A coloured plate covers the belly of a toy robot, between its pendant and its hip trim. Datum: middle of the hip line; x across, y back, z up, in mm.

Requirements:
- It lies on the body's curved front. The half widths and depths there are 24 and 22 at z = -7, 29.5 and 27.5 at z = 1, and 32.5 and 30.5 at z = 15.
- Three studs on the body, 5.6 across and 2.3 high, show through it at (x, z) = (0, 4) and (±11.5, 5).
- Below and beside it runs the hip trim, whose edge passes through (y, z) = (-14, 13), (-19, 4), (-23.5, -5) and (-27, -14).
- The pendant's lower edge is at z = 19.
- It stands at most 2 mm off the body.
- Small fingers must not pull it off.
- Its colour changes by season, without paint. 200,000 a year.

The plate is moulded in coloured ABS and cemented on, so there is no clip that a pull could undo. It follows the body's curve at 0.2 mm distance, which leaves room for the cement, and is 1.3 mm thick. The studs then stand about 0.8 mm proud of it.

Only the middle hole is close, with 5.66 mm on a 5.6 mm stud. The outer two are 5.8 mm, because plate and body shrink unequally and three close holes might not go on together.

The top is a shallow arc that peaks at z = 15.5, 3.5 mm under the pendant, with its corners rounded to 4 mm. The lower edge repeats the trim's curve 0.4 mm above it, so the gap looks even. But the curve is steep, and square to it the gap is only 0.15 to 0.2 mm: a plate that is pressed 0.17 mm back into its cement touches the trim at its lowest point. Before the mould is cut, the edge must be raised by 0.8 mm instead of 0.4, which leaves about 0.3 mm.

The model, in build123d:

```python
"""Belly plate."""

import math
from bisect import bisect
from functools import cache
from build123d import *

FRONT, REAR = -1, 1
FAR = 45  # a cutter's reach, beyond every skin
TORSO_ROWS = [(z, -half, half, *rest) for z, half, *rest in [
    (-14, 8, 8, 0.6, 8, 0.6), (-12, 16.5, 15, 0.62, 15, 0.66), (-7, 24, 22, 0.64, 20.5, 0.74), (1, 29.5, 27.5, 0.65, 24, 0.84),
    (15, 32.5, 30.5, 0.66, 25, 0.9), (37, 29, 29.5, 0.72, 25, 0.95), (56, 30.5, 27, 0.8, 25, 0.95), (65, 30, 23.5, 0.8, 23.5, 0.95),
    (69.5, 26.5, 20.5, 0.76, 21, 0.86), (71.5, 20, 18.5, 0.7, 18.5, 0.74)]]
TRIM_GAP = 0.2
TRIM_FACE = 1.5
BELLY_TOP = [(27, 3), (15.5, 14.5), (0, 15.5)]
BELLY_STUDS = [(-11.5, 5), (0, 4), (11.5, 5)]
STUD_D = 5.6
STUD_PLAYS = (0.2, 0.06, 0.2)  # the middle stud locates the belly plate
TRIM_EDGE = {FRONT: [(0, 21), (8, 19.5), (14, 13), (19, 4), (23.5, -5), (27, -14)], REAR: [(0, 21), (8, 19.5), (13.5, 12), (17, 2), (20.5, -7), (23, -16)]}  # (depth, z)


def eased(rows, count=200):
    """Rows at even steps, on curves that pass through the given ones and never overshoot them."""
    steps = [math.hypot(b[0] - a[0], max(abs(v - u) for u, v in zip(a[1:], b[1:]))) for a, b in zip(rows, rows[1:])]
    rates = [[(v - u) / h for u, v in zip(a, b)] for a, b, h in zip(rows, rows[1:], steps)]
    slopes = [rates[0], *([2 * p * q / (p + q) if p * q > 0 else 0 for p, q in zip(a, b)] for a, b in zip(rates, rates[1:])), rates[-1]]
    out = []
    for i in range(count):
        s, k = i * sum(steps) / (count - 1), 0
        while k < len(steps) - 1 and s > steps[k]:
            s, k = s - steps[k], k + 1
        t, h = s / steps[k], steps[k]
        out.append([(1 + 2 * t) * (1 - t) ** 2 * a + t * (1 - t) ** 2 * h * p + t * t * (3 - 2 * t) * b + t * t * (t - 1) * h * q for a, b, p, q in zip(rows[k], rows[k + 1], slopes[k], slopes[k + 1])])
    return out, sum(steps)


def row_at(fine, station, grow):
    """The row at a station of the skin that lies grow outside the given one."""
    row = [station]
    for column, outward in enumerate((-1, 1, 1, 0, 1, 0), 1):
        curve = []
        for before, here, after in zip(fine[:1] + fine, fine, fine[1:] + fine[-1:]):
            normal = math.atan2(after[column] - before[column], after[0] - before[0])
            curve.append((here[0] - outward * grow * math.sin(normal), here[column] + outward * grow * math.cos(normal)))
        k = min(max(bisect([s for s, _ in curve], station), 1), len(curve) - 1)
        (s0, v0), (s1, v1) = curve[k - 1], curve[k]
        row.append(v0 + (v1 - v0) * (station - s0) / (s1 - s0))
    return row


def section(row, side, place, past):
    """One half of a cross-section. It starts a little past the parting and leans in from there, for draft."""
    station, start, end = row[:3]
    depth, full = row[3:5] if side == FRONT else row[5:7]
    middle, half, rise = (start + end) / 2, (end - start) / 2, full * (depth + past)
    quarter = [(half, -past), (half - 0.03 * rise, rise - past), (full * half, depth)]
    poles = [place(station, middle + u, v) for u, v in quarter + [(-u, v) for u, v in reversed(quarter)]]
    poles = [(x, side * v, z) for x, v, z in poles]
    return Wire([Edge.make_bspline(poles, [0, 0, 0, 0, 1, 1, 2, 2, 2, 2], 3), Edge.make_line(poles[-1], poles[0])])


def plain(station, across, depth):
    return across, depth, station


def skin(rows, side, grow, place=plain, past=1.0):
    """The solid half of a lofted body, grow outside its rows (inside, if negative); it reaches past the parting."""
    fine, length = eased(rows)
    first, last, count = fine[0][0], fine[-1][0], max(round(length / 4), 12)
    stations = [fine[round(k * (len(fine) - 1) / (count - 1))][0] for k in range(count)]
    return Solid.make_loft([section(row_at(fine, s + grow * (2 * s - first - last) / (last - first), grow), side, place, past + grow / 10) for s in stations])


def drafted_ends(rows):
    """Tilts a body's two flat ends, for draft."""
    middle, half = (rows[0][0] + rows[-1][0]) / 2, (rows[-1][0] - rows[0][0]) / 2
    return lambda z, x, depth: (x, depth, z - 0.014 * depth * (z - middle) / half)


@cache
def torso(side, grow=0):
    return skin(TORSO_ROWS, side, grow, drafted_ends(TORSO_ROWS))


def slab(sketch, y0, y1, draft=0):
    """A sketch in (x, z), drawn from y0 to y1; it narrows on the way by the draft (widens, if negative)."""
    solids = [Solid.extrude(Plane.XZ.offset(-y0) * face, (0, y1 - y0, 0)) for face in sketch.faces()]
    if draft:
        base = Plane((0, y0, 0), z_dir=(0, y1 - y0, 0))
        solids = [s.draft([f for f in s.faces() if abs(f.normal_at().Y) < 0.5], base, draft) for s in solids]
    return solids[0] if len(solids) == 1 else Compound(solids)


def under(edge, side, rise=0):
    """All that lies under a curve (depth, z), from side to side."""
    points = [(side * depth, z + rise) for depth, z in edge]
    with BuildPart() as part:
        with BuildSketch(Plane.YZ):
            with BuildLine():
                Spline(*points)
                Polyline(points[-1], (points[-1][0], -80), (0, -80), points[0])
            make_face()
        extrude(amount=FAR + 5, both=True)
    return part.part


with BuildSketch() as outline:
    (side_x, side_z), (corner_x, corner_z), crown = BELLY_TOP
    with BuildLine():
        ThreePointArc((-corner_x, corner_z), crown, (corner_x, corner_z))
        Polyline((corner_x, corner_z), (side_x, side_z), (side_x, -15), (-side_x, -15), (-side_x, side_z), (-corner_x, corner_z))
    make_face()
    fillet(outline.vertices().group_by(Axis.Y)[-1], 4)
    for place, play in zip(BELLY_STUDS, STUD_PLAYS):
        with Locations(place):
            Circle((STUD_D + play) / 2, mode=Mode.SUBTRACT)
with BuildPart() as plate:
    add(torso(FRONT, TRIM_FACE))
    add(slab(outline.sketch, -1, -FAR), mode=Mode.INTERSECT)
    add(under(TRIM_EDGE[FRONT], FRONT, 0.4), mode=Mode.SUBTRACT)
    add(torso(FRONT, TRIM_GAP), mode=Mode.SUBTRACT)

result = plate.part
```
